- Carries the pull of a motor's end screw into the lower bearing's inner ring, and shields that bearing from grit.
- Heights from the motor's mounting face, positive into the motor.
- Bearing: lower face at 2.5. Inner ring 6 bore and 10.2 outside; the shield and outer ring round it stand still.
- Shaft: 5.99 across, ends at 1.2.
- Below: a washer 10 across and 2.4 thick, pulled up by the screw. Its upper face must lie at 1.2, and it has to be centred. A recess in that face, 6.5 across and 0.5 deep, keeps it off the shaft's end.
- Round it: the bearing's housing, 19 bore, and below height 0 a 15 mm hole in the aircraft's arm.
- Clamp 1.3 kN; up to 14,500 rpm; wet and dusty.
- 3,000 a year.

This piece sits in the open at the motor's underside, so I turn it from 303 stainless, which needs no coating on its clamped faces.

It may touch only the inner ring. A nose 9.6 across and 0.3 high does that and holds the rest clear of the shield. With the bore's chamfer the nose has 38 mm² of face, so 1.3 kN is about 34 MPa. The nose is faced in the same set-up as the bore, since it must be square to it.

The body is 13.8 across, to cover most of the shield and still clear the arm's hole by 0.6 all round. The bore is 6.03, an easy slide on the shaft. A recess 10.1 across takes the washer and centres it. Its floor lies level with the shaft's end at 1.2, which leaves 1.3 of metal up to the bearing. The lower edge is rounded to 1.

The model, in FreeCAD:

```python
"""Collar. z = 0 is its lower face, at height -0.3 from the motor's mounting face; z points into the motor."""

import math

import FreeCAD as App
import Part
from FreeCAD import Vector

EDGE = 0.3  # broken edges and small lead-ins
LOWER_Z = 2.5
COLLAR_D, COLLAR_Z, COLLAR_R, COLLAR_BORE = 13.8, -0.3, 1, 6.03
COLLAR_NOSE_D, COLLAR_NOSE = 9.6, 0.3  # bears on the inner ring only
RETAINER_D = 10
RETAINER_Z = -1.2
RETAINER_T = 2.4
COLLAR_SEAT_D = RETAINER_D + 0.1

height, seat = LOWER_Z - COLLAR_Z, RETAINER_Z + RETAINER_T - COLLAR_Z

outline = Part.makePolygon([
    Vector(COLLAR_D / 2, 0, COLLAR_R),
    Vector(COLLAR_D / 2, 0, height - COLLAR_NOSE),
    Vector(COLLAR_NOSE_D / 2, 0, height - COLLAR_NOSE),
    Vector(COLLAR_NOSE_D / 2, 0, height),
    Vector(COLLAR_BORE / 2 + EDGE, 0, height),
    Vector(COLLAR_BORE / 2, 0, height - EDGE),
    Vector(COLLAR_BORE / 2, 0, seat),
    Vector(COLLAR_SEAT_D / 2, 0, seat),
    Vector(COLLAR_SEAT_D / 2, 0, EDGE),
    Vector(COLLAR_SEAT_D / 2 + EDGE, 0, 0),
    Vector(COLLAR_D / 2 - COLLAR_R, 0, 0),
])
inset = COLLAR_R * (1 - math.sqrt(0.5))
rounding = Part.Arc(
    Vector(COLLAR_D / 2 - COLLAR_R, 0, 0),
    Vector(COLLAR_D / 2 - inset, 0, inset),
    Vector(COLLAR_D / 2, 0, COLLAR_R),
).toShape()
half = Part.Face(Part.Wire(outline.Edges + [rounding]))
collar = half.revolve(Vector(0, 0, 0), Vector(0, 0, 1), 360)

result = collar
Part.show(result)
```
